- One of two landing legs of a 24.4 kg spraying drone; each gives a front and a rear foot.
- Datum: the leg's plane, leaning outward 15.5°; u from its middle, v up from the centre line at ground contact.
- Top: two sockets, bore 20.1 mm, along u at v = 320, from u = ±48 to ±88. Each has two M4 cross bolts, level with the ground, at u = ±57 and ±77.
- Crossbars clamp a 20 mm round section at u = ±196, v = 71.6, where it must run 15° off v, spreading downward. A 6 mm peg enters there from the outer side.
- Feet touch the ground at about u = ±163.
- Load: a landing at three times the weight, 180 N per foot.
- Rough ground, wash-down. 300 a year.

Sockets and clamps all suit a 20 mm round, so one bent tube can form the whole leg with no joints. I choose 6061 with a 1.2 mm wall. At the socket's mouth a foot's 180 N acts 75 mm along and 86 mm sideways. On a section of 314 mm³ that is 43 MPa of bending and 25 MPa of shear, together √(43² + 3 × 25²) = 61 MPa, against a yield of about 240. Landing on two feet first would double it.

Between the feet the tube arches up 57 mm, so the leg stands on two points and doesn't rock on a stone.

All six bends lie in one plane on a 40 mm radius, twice the diameter, so one set of tooling bends them. The tube is bent soft over a mandrel, then aged to T6. Bolt holes of 4.1 mm and peg holes of 6.2 mm are drilled afterwards in a jig, and the leg is painted.

The part in FreeCAD (millimetres):

```python
"""Leg."""

import FreeCAD as App
import Part
from FreeCAD import Vector
from math import copysign, cos, radians, sin

BOTH = (1, -1)
LEG_D, LEG_WALL, LEG_BEND, LEG_LEAN, LEG_RAKE, ARCH_ANGLE = 20, 1.2, 40, 15.5, 15, 45
FOOT_U = 163
LEG_H = 320
LEG_END = 48
ARCH_RUN = 48
LEG_RUN = (LEG_H - 2 * LEG_BEND) / cos(radians(LEG_RAKE))
LEG_TOP_U = FOOT_U - LEG_RUN * sin(radians(LEG_RAKE))
SOCKET_BOLTS = (9, 29)
PEG_D = 6
BAR_TOP = 90
STRAP_DROP = 11
STRAP_V = (BAR_TOP - STRAP_DROP - LEG_D / 2) / cos(radians(LEG_LEAN))
STRAP_RUN = (STRAP_V - LEG_BEND * (1 + sin(radians(LEG_RAKE)))) / cos(radians(LEG_RAKE))
BAR_Y = FOOT_U + LEG_BEND * cos(radians(LEG_RAKE)) - STRAP_RUN * sin(radians(LEG_RAKE))


def rounds(d, centres, start, end, plane=App.Placement()):
    """Cylinders at centres of a plane, from start to end along its normal."""
    normal = plane.Rotation.multVec(Vector(0, 0, 1))
    return [Part.makeCylinder(d / 2, end - start, plane.multVec(Vector(x, y, start)), normal) for x, y in centres]


def leg_run():
    """Lengths and bend angles along a hoop, from one end to the other."""
    middle = 2 * (FOOT_U - 2 * LEG_BEND * sin(radians(ARCH_ANGLE)) - ARCH_RUN * cos(radians(ARCH_ANGLE)))
    half = [(LEG_TOP_U - LEG_END, 90 - LEG_RAKE), (LEG_RUN, 90 + LEG_RAKE + ARCH_ANGLE), (ARCH_RUN, -ARCH_ANGLE)]
    return [*half, (middle, -ARCH_ANGLE), (ARCH_RUN, half[1][1]), (LEG_RUN, half[0][1]), (half[0][0], 0)]


def pipe(start, heading, run, radius, outside, bore):
    """A bent tube in the XY plane; a positive angle turns to the right."""
    edges = []
    at, way = Vector(*start), Vector(*heading)
    for length, angle in run:
        end = at + way * length
        edges.append(Part.LineSegment(at, end).toShape())
        at = end
        if angle:
            centre = at + Vector(way.y, -way.x, 0) * copysign(radius, angle)
            half_turn = App.Rotation(Vector(0, 0, 1), -angle / 2)
            turn = App.Rotation(Vector(0, 0, 1), -angle)
            middle = centre + half_turn.multVec(at - centre)
            end = centre + turn.multVec(at - centre)
            edges.append(Part.Arc(at, middle, end).toShape())
            at, way = end, turn.multVec(way)
    path = Part.Wire(edges)
    outer, inner = [
        path.makePipeShell([Part.Wire([Part.makeCircle(d / 2, Vector(*start), Vector(*heading))])], True, False)
        for d in (outside, bore)
    ]
    return outer.cut(inner)


def make_leg():
    leg = pipe((LEG_END, LEG_H, 0), (1, 0, 0), leg_run(), LEG_BEND, LEG_D, LEG_D - 2 * LEG_WALL)
    level = App.Placement(Vector(0, LEG_H, 0), App.Rotation(Vector(1, 0, 0), LEG_LEAN))
    holes = rounds(4.1, [(i * (LEG_END + y), 0) for i in BOTH for y in SOCKET_BOLTS], -LEG_D, LEG_D, level)
    holes += rounds(PEG_D + 0.2, [(i * BAR_Y, STRAP_V) for i in BOTH], 0, LEG_D)  # for the straps' pegs
    return leg.cut(holes)


result = make_leg()
Part.show(result)
```
